Cables for a robot's wrist pass through the middle of a gear unit whose hollow input spins at about 2,300 rpm. They must never touch it.

- Datum: a flat floor inside the hollow output shaft, in a recess 72 mm across. It has three M4 threads on a 46 mm circle and a 33 mm through bore.
- Behind the datum, from 20 to 84 mm, spins a bore of 36 mm. From 84 to 90 mm spins one of 35 mm. On its back, up to 93 mm, spin six screw heads, 17.5 mm from the axis at their nearest.
- A 17 mm cable bundle runs through and twists ±180°. Plugs of 13 × 16 mm must be drawn through.
- The part turns slowly with the output shaft.
- No load but the cables' rubbing. Dry and indoors.
- 400 a year.

Between a 35 mm spinning bore and the plugs, which measure 20.6 mm over their corners, a thin sleeve fits well. I choose acetal because cables slide on it without wearing their jackets, and because a brush with the spinning parts would do little harm.

The outside is 32.9 mm, which slips into the shaft's 33 mm bore and is centred by it. That leaves 1 mm all round at the tightest spinning part. A 28 mm bore leaves a wall of 2.45 mm. The tube reaches 102 mm behind its flange, 12 mm past the last spinning bore and 9 mm past the screw heads, so a slack cable cannot droop onto them.

The flange is 56 mm across and 4 mm thick, with three holes for M4 screws. Their heads bear on bare acetal, so screws with a locking patch are only seated, at 0.3 N m beyond the patch's drag: about 375 N, or 17 MPa under each head. The usual 3 N m would press 166 MPa, over twice what acetal bears. The piece is turned from rod in one go and drilled. Both mouths of the bore are rounded to a radius of 1.5 mm, because the edges of a plain 0.5 mm chamfer would wear the jackets as the cables twist. The wall has room for it: beside the outside chamfer, 0.45 mm of flat is left at the thin end.

The model, in FreeCAD:

```python
"""Guard tube."""

import math
import FreeCAD as App
import Part
from FreeCAD import Vector


def polar(radius, angle):
    return radius * math.cos(math.radians(angle)), radius * math.sin(math.radians(angle))


def ring(circle, count):
    """Spots on a bolt circle, half a step off the upright."""
    return [polar(circle / 2, 90 + 360 * (k + 0.5) / count) for k in range(count)]


RUN = 0.1  # clearance on diameter, in the shaft's bore
LEAD_IN = 0.5
CLEAR = {3: 3.4, 4: 4.5, 5: 5.5, 6: 6.6, 8: 9, 10: 11, 12: 13.5}

GUARD_TUBE_TAPS = ring(46, 3)
# from start, steps of (diameter, up to z) outside and inside
start, outer, inner = -102, [(33 - RUN, 0), (56, 4)], [(28, 4)]
GUARD_MOUTH = 1.5  # radius of the bore's mouths, on which the cables twist

(tube, shoulder), (flange, _) = outer
inside, top = inner[0]
edge = LEAD_IN


def mouth(z, way):
    """The rounded corner between the bore and an end face, way being 1 at the top and -1 at the bottom."""
    r = inside / 2 + GUARD_MOUTH
    level = z - way * GUARD_MOUTH
    slant = GUARD_MOUTH * math.sqrt(0.5)
    return Part.Arc(
        Vector(r, 0, z),
        Vector(r - slant, 0, level + way * slant),
        Vector(inside / 2, 0, level),
    ).toShape()


# half section, with the outside corners chamfered
outline = Part.makePolygon([
    Vector(inside / 2 + GUARD_MOUTH, 0, start),
    Vector(tube / 2 - edge, 0, start),
    Vector(tube / 2, 0, start + edge),
    Vector(tube / 2, 0, shoulder),
    Vector(flange / 2 - edge, 0, shoulder),
    Vector(flange / 2, 0, shoulder + edge),
    Vector(flange / 2, 0, top - edge),
    Vector(flange / 2 - edge, 0, top),
    Vector(inside / 2 + GUARD_MOUTH, 0, top),
])
bore = Part.LineSegment(
    Vector(inside / 2, 0, top - GUARD_MOUTH),
    Vector(inside / 2, 0, start + GUARD_MOUTH),
).toShape()
section = Part.Wire([*outline.Edges, mouth(top, 1), bore, mouth(start, -1)])
body = Part.Face(section).revolve(Vector(0, 0, 0), Vector(0, 0, 1), 360)

# the screws are only seated, at 0.3 N m: their heads bear on bare acetal
cuts = [
    Part.makeCylinder(CLEAR[4] / 2, top - shoulder + 2, Vector(x, y, shoulder - 1))
    for x, y in GUARD_TUBE_TAPS
]

result = body.cut(cuts)
Part.show(result)
```
